A 28 mm cable loop hangs from the turning part of a welding robot and can swing against the front corner of the connector box on its foot. We need a guard that lets the loop slide past that corner.

Measure from the lower of two M5 threads in the box's right-hand side wall, seen from behind the robot; the other is 42 mm above it. The wall leans inward 1.5° as it rises. It ends at the corner 59 mm forward of the threads, and its top is 60 mm up.

The robot's vertical axis lies 158 mm forward and 96 mm inboard. From 74 mm up, a stop block sweeps a 120 mm radius about that axis: stay outside it. Stand out no more than 40 mm from the wall.

Expect spatter, knocks and hands. Quantity: 300 a year.

A bent strip does this with no tooling: 3 mm DC01 sheet, laser cut and folded twice, then tumbled and powder coated because hands and cables touch it.

A 24 mm flange takes both screws. The sheet then turns out by 32° for 52 mm and back by 54° for 40 mm, which makes a shallow bow round the corner. It stands 32 mm off the wall at most and ends about 101 mm forward of the screws, well past the corner. It is 84 mm tall, from 14 mm below the lower screw to 70 mm above it, so it also covers the box's top edge.

The stop block sets the height. Seen from above, the free end comes within about 2 mm of the block's sweep. One degree on each fold, which is ordinary in bending, moves the end about 1.9 mm inward, and a hard knock can do the same in use. A guard 93 mm tall would reach the block's height with its top 5 mm, and could then be struck. At 84 mm it passes more than 3 mm under the block, so ordinary bending will do, and it still stands 10 mm above the box.

The free end's corners are rounded to 3 mm. So are the flange's two, because the upper one stands above the box, where hands and the cable reach it.

CAD program (FreeCAD, mm):

```python
"""Cable guard. The origin is the flange's lower rear corner, on the wall; x runs forward, y up the wall and z out from it. The lower screw is at x 10, y 14."""

import math
import FreeCAD as App
import Part
from FreeCAD import Vector

CLEARANCE = {2.5: 2.9, 3: 3.4, 4: 4.5, 5: 5.5, 6: 6.6, 8: 9, 12: 14}


def along(angle):
    """The direction of a flat that rises at angle from the wall."""
    a = math.radians(angle)
    return Vector(math.cos(a), 0, math.sin(a))


def normal(angle):
    """The direction through the sheet, from its wall side to its outer side."""
    return along(angle + 90)


def line(a, b):
    return Part.LineSegment(a, b).toShape()


def bend(centre, radius, start, end):
    """An arc about centre between two slopes; the radius is negative where the centre is on the outer side."""
    points = [centre + normal(a) * radius for a in (start, (start + end) / 2, end)]
    return Part.Arc(*points).toShape()


SHEET = 3.04
SHEET_R = 3
GUARD_H = 84  # its top passes under the stop block
GUARD_SCREWS = [Vector(10, v, 0) for v in (14, 56)]

t = SHEET
r = SHEET_R
rise = 32
fall = rise - 54

# The wall side of the sheet, from the flange to the free end
a0 = Vector(0, 0, 0)
a1 = Vector(24, 0, 0)
c1 = a1 + Vector(0, 0, t + r)
a2 = c1 - normal(rise) * (t + r)
a3 = a2 + along(rise) * 52
c2 = a3 - normal(rise) * r
a4 = c2 + normal(fall) * r
a5 = a4 + along(fall) * 40

# The outer side
b0, b1 = [p + normal(0) * t for p in (a0, a1)]
b2, b3 = [p + normal(rise) * t for p in (a2, a3)]
b4, b5 = [p + normal(fall) * t for p in (a4, a5)]

profile = Part.Wire([
    line(a0, a1),
    bend(c1, -(t + r), 0, rise),
    line(a2, a3),
    bend(c2, r, rise, fall),
    line(a4, a5),
    line(a5, b5),
    line(b5, b4),
    bend(c2, t + r, fall, rise),
    line(b3, b2),
    bend(c1, -r, rise, 0),
    line(b1, b0),
    line(b0, a0),
])
piece = Part.Face(profile).extrude(Vector(0, GUARD_H, 0))

# The corners of both free ends: the only edges as long as the sheet is thick
corners = [e for e in piece.Edges if abs(e.Length - t) < 1e-3]
piece = piece.makeFillet(3, corners)

for p in GUARD_SCREWS:
    piece = piece.cut(Part.makeCylinder(CLEARANCE[5] / 2, t + 2, p - Vector(0, 0, 1)))

result = piece
Part.show(result)
```
